A shallow transparent hood swings up over a machine's transfer path and closes onto a fixed guard. Its roof and front are one bent 6 mm acrylic sheet. This part closes each end: two per hood, 40 a year.

Datum: the roof's underside and the front's inner face.

- The bend between roof and front has a 16 mm inside radius. The front ends 124 mm below the datum.
- The hood ends 278 mm behind the datum.
- The fixed guard's upper edge is 126 mm below the datum at the front. It slopes down to 161 mm below at 60 mm back, then the limit runs level to the rear.
- Keep the gap to that edge small, but never touch it: rubber rests carry the hood. There are two, 2 mm high, at one end only. They stand on the level part of the limit, under this part's lower edge, 99 and 179 mm behind the datum.
- It is fixed to the bent sheet. It must serve at either end.

The outline follows its neighbours. The upper front corner is rounded to 16 mm to fit the bend. The lower edge runs parallel to the guard: 124 mm down at the front, sloping over 60 mm to 159 mm, then level to the rear. That leaves 2 mm of height all along the guard, too little for a finger, and the hood still comes to rest on its rubbers.

The part is plain flat sheet with no holes or chamfers, so it fits either end, and one drawing covers both.

It is laser-cut from the same 6 mm smoked acrylic as the bent sheet. The edges then match for cementing, and both pieces expand alike. The cut leaves a clean edge that needs no further work. The cheeks are annealed with the hood before cementing, so that the solvent does not craze them.

The part in CadQuery (millimetres):

```python
"""Side cheek. The origin is the top rear edge of the hood's roof, 6 above and 278 behind the brief's datum; -Y points to the front, Z up."""

import cadquery as cq

HEIGHT = 1180
HOOD_LINE = 430
ACRYLIC = 6
HOOD_R = 22
HOOD_REAR = HOOD_LINE - 1
CHEEK_Z = 1015
SIDE_Y = 145
SIDE_Z = 1050
SIDE_SLANT = 60

SIDE_DEPTH = HOOD_REAR - SIDE_Y

near = ACRYLIC - SIDE_DEPTH
result = (
    cq.Workplane("YZ")
    .polyline([
        (0, -ACRYLIC),
        (near, -ACRYLIC),
        (near, SIDE_Z - HEIGHT),
        (near + SIDE_SLANT, CHEEK_Z - HEIGHT),
        (0, CHEEK_Z - HEIGHT),
    ])
    .close()
    .extrude(ACRYLIC)
    .edges("|X").edges("<Y").edges(">Z")
    .fillet(HOOD_R - ACRYLIC)
)
```
